What holds a lift shaft's bearing in the chassis of a pallet shuttle? That is this part, 400 a year.

The datum is the bay-side face of an 8 mm side plate, with "out" meaning through the plate. The plate has an 82 mm wide round-bottomed seat, open at the top, because the shaft is lowered in with its bearings fitted. Three 9 mm holes lie 49 mm from the axis, left, right and below; their M8 screws come from outside.

The bearing is 35 × 72 × 28 mm and reaches from 13 mm in to 15 mm out. A 42 mm sleeve turns beside it on the bay side. The right bearing must be located; the left must float 2 mm. One housing should do both. A deck skirt passes 13 to 17 mm out, with an arch of 40.5 mm radius over the axis. In the bay, a chain's pins pass 18.7 mm in, and a wheel axle's housing stands against the plate 58.3 mm from the axis along the lane.

The bearing load is 5.5 kN downward and, from a chain, up to 5.5 kN along the lane.

Since the loads press down and sideways on the seat, a round pilot can carry them and the screws need only hold the housing in place. Together they make 7.8 kN, which on 82 × 8 mm of plate gives 12 MPa.

It is turned from C45 bar, which needs no pattern. A 114 mm flange, 8 mm thick, lies against the plate's bay side. Its three M8 holes are tapped, so the screws can come from outside without nuts.

The 72 mm bore is 2 mm deeper than the located bearing needs and ends in a lip with a 64 mm opening, clear of the sleeve. On the right, a 2 mm ring fills that depth and a circlip holds the bearing against it. On the left both are left out, and the bearing floats.

The outer 9 mm is turned down to 79 mm, which leaves 1 mm under the deck skirt's arch. The lip ends 17 mm in, 1.7 mm short of the chain, and the flange's edge stays 1.3 mm off the axle's housing.

The part in build123d (millimetres):

```python
"""Lift housing. z = 0 is the pilot's end, 20 mm out from the plate's bay-side face; z points into the bay and y up. INNER_X (that face) and CRANK_X count from the shuttle's middle."""

from collections import namedtuple
from math import cos, radians, sin
from build123d import *

PLATE_T = 8
INNER_X = 319
SLIP = 0.04
Bearing = namedtuple("Bearing", "bore outside width split")
B22207 = Bearing(35, 72, 28, 46)  # sealed spherical roller bearing: it follows the lift shaft's bow of 20 minutes
LIFT_PILOT, LIFT_PILOT_L, LIFT_FLANGE, LIFT_LIP, LIFT_HOUSING_L, LIFT_BOLT_R = 82, 20, 114, 64, 37, 49
LIFT_RIM = (79, 9)  # the housing's end is turned down where the deck's inner skirt passes
LIFT_FLOAT, LIFT_CLIP = 2, (75, 2.5, 2.65)  # the left bearing floats; a ring and a DIN 472 clip locate the right one
CRANK_X = 334
LIFT_BEARING_X = CRANK_X - B22207.width
LIFT_SEAT = INNER_X + LIFT_PILOT_L - LIFT_BEARING_X + LIFT_FLOAT
DOWN = (Align.CENTER, Align.CENTER, Align.MAX)
CUT = Mode.SUBTRACT


def circle_of(radius, angles):
    return [(radius * cos(radians(a)), radius * sin(radians(a))) for a in angles]


def drilled(places, d, depth):
    with Locations(*places):
        Cylinder(d / 2, depth, align=DOWN, mode=CUT)


def section(points, rounds=()):
    """Half the section of a turned piece: (radius, z) corners, and (corner, radius) for those that are rounded."""
    with BuildSketch(Plane.XZ) as sketch:
        with BuildLine():
            Polyline(*points, close=True)
        make_face()
        for corner, radius in rounds:
            fillet(sketch.vertices().sort_by_distance((*corner, 0))[0], radius)
    return sketch.sketch


LIFT_BOLTS = circle_of(LIFT_BOLT_R, (0, 180, 270))


def housing_outline(pilot, pilot_l, flange, top, boss, length, bore, depth, lip, wall, clip, rim=None):
    """Half the section of a flanged bearing housing, from the pilot's end. wall: where the circlip's groove ends. rim: diameter and length of a thinner end."""
    pilot_r, bore_r, groove_r = (pilot - 2 * SLIP) / 2, bore / 2, clip[0] / 2
    end_r = rim[0] / 2 if rim else pilot_r
    step = [(end_r, rim[1]), (pilot_r, rim[1] + pilot_r - end_r)] if rim else []
    return [(bore_r + 0.8, 0), (end_r - 0.8, 0), (end_r, 0.8), *step, (pilot_r, pilot_l), (flange / 2, pilot_l), (flange / 2, top), (boss / 2, top), (boss / 2, length - 1), (boss / 2 - 1, length),
            (lip / 2, length), (lip / 2, depth), (bore_r, depth), (bore_r, wall), (groove_r, wall), (groove_r, wall - clip[2]), (bore_r, wall - clip[2]), (bore_r, 0.8)]


def lift_housing_outline():
    wall = LIFT_SEAT - LIFT_FLOAT - B22207.width
    return housing_outline(LIFT_PILOT, LIFT_PILOT_L, LIFT_FLANGE, LIFT_PILOT_L + PLATE_T, LIFT_PILOT, LIFT_HOUSING_L, B22207.outside, LIFT_SEAT, LIFT_LIP, wall, LIFT_CLIP, LIFT_RIM)


with BuildPart() as part:
    revolve(section(lift_housing_outline()), Axis.Z)
    drilled([(x, y, LIFT_HOUSING_L) for x, y in LIFT_BOLTS], 8, LIFT_HOUSING_L)

result = part.part
```
